At the end of each arm of a drone, one motor sits above the arm tube and one below. Two identical shells grip the tube between the motors' plates.

Datum: the motors' axis (z) where it crosses the tube's axis (x).
- Tube: 16 mm outside, coming from the frame on the -x side and ending at x = 23 mm.
- Motor plates: inner faces at z = ±12 mm. Each has a 9 mm hole on the motors' axis, behind its motor's bearing, which the shell continues down to the tube.
- Four M3 bolts at x = ±23.5, y = ±12 mm pass through plates and shells and clamp everything.
- Motor screw heads, 5.5 mm across and 3 mm high, stand inward from each plate at four points on a 25 mm circle, 45 degrees off the tube.
- A 3 mm pin, 22 mm long, crosses the tube at x = -17 mm. It sets the motors upright and must not fall out.
- Thrust of the pair: 37 N along z. Torque: up to 0.4 N·m a motor.
- Needed: 24 a year.

The shell has to turn four bolts' tension into grip on a round tube. It is therefore a solid block with a 16 mm half-round groove, and it stops 0.2 mm short of the tube's mid-plane. The 0.4 mm gap between two shells lets the bolts squeeze the tube before the shells meet.

Rounded ears carry the bolts, and a wider belly, 40 mm across, backs the plate under the motor. Pockets 6.2 mm wide and 3.6 mm deep clear the motor's screw heads by 0.6 mm in depth.

The pin's hole runs right through. With the plates 24 mm apart, the 22 mm pin is trapped between them and keeps the mount on the tube even if the clamp eases.

The shell is printed in PETG with the plate's face on the bed and the groove looking up. It is filled solid because it is squeezed, and the pin's hole is then drilled to size.

The model, in build123d:

```python
"""Mount shell. Two alike clamp the tube between the motor plates."""

from math import cos, radians, sin
from build123d import *

M3_CLEAR = 3.4
PLATE_INNER_R = 2
PIN_HOLE = 3.1
TUBE_D = 16
SHELL_H, SHELL_GAP, SHELL_HALF, SHELL_BELLY = 12, 0.4, 24, 20
SHELL_EAR_X, SHELL_EAR_Y = 27.5, (8.5, 16.5)
SHELL_BOLT_X, SHELL_BOLT_Y = 23.5, 12
MOUNT_PIN_X = -17
MOTOR_PCD = 25  # motor face: four M3 on a 25 mm circle
BEARING_D = 9
SIGNS = (1, -1)


def polar(r, angle):
    return r * cos(radians(angle)), r * sin(radians(angle))


def grid(size, at=(0, 0)):
    return [(at[0] + a * size[0] / 2, at[1] + b * size[1] / 2) for a in SIGNS for b in SIGNS]


def rod(d, start, way, length, mode=Mode.ADD):
    add(Solid.make_cylinder(d / 2, length, Plane(start, z_dir=way)), mode=mode)


MOTOR_SCREWS = [polar(MOTOR_PCD / 2, 45 + 90 * k) for k in range(4)]
SHELL_BOLTS = grid((2 * SHELL_BOLT_X, 2 * SHELL_BOLT_Y))


def mount_outline():
    """A belly under the motor, and a rounded ear for each bolt."""
    inner, outer = SHELL_EAR_Y
    quarter = [(SHELL_HALF, inner - 1.5), (SHELL_EAR_X, inner + 1), (SHELL_EAR_X, outer), (13, outer), (9.5, SHELL_BELLY)]
    half = quarter + [(-x, y) for x, y in quarter[::-1]]
    with BuildSketch() as sketch:
        Polygon(*half, *[(-x, -y) for x, y in half], align=None)
        fillet([v for v in vertices() if abs(v.X) > SHELL_HALF and abs(v.Y) > outer - 1], 3.5)
        fillet([v for v in vertices() if any(abs(abs(v.X) - x) + abs(abs(v.Y) - y) < 0.01 for x, y in quarter)], PLATE_INNER_R)
    return sketch.sketch


with BuildPart() as shell:
    extrude(Plane.XY.offset(SHELL_GAP / 2) * mount_outline(), SHELL_H - SHELL_GAP / 2)
    rod(TUBE_D, (-SHELL_EAR_X, 0, 0), (1, 0, 0), 2 * SHELL_EAR_X, Mode.SUBTRACT)
    with Locations(*SHELL_BOLTS):
        Hole(M3_CLEAR / 2)
    with Locations((MOUNT_PIN_X, 0)):
        Hole(PIN_HOLE / 2)
    for x, y in MOTOR_SCREWS:  # room for the heads of the motor's screws
        rod(6.2, (x, y, SHELL_H), (0, 0, -1), 3.6, Mode.SUBTRACT)
    Hole(BEARING_D / 2)

result = shell.part
```
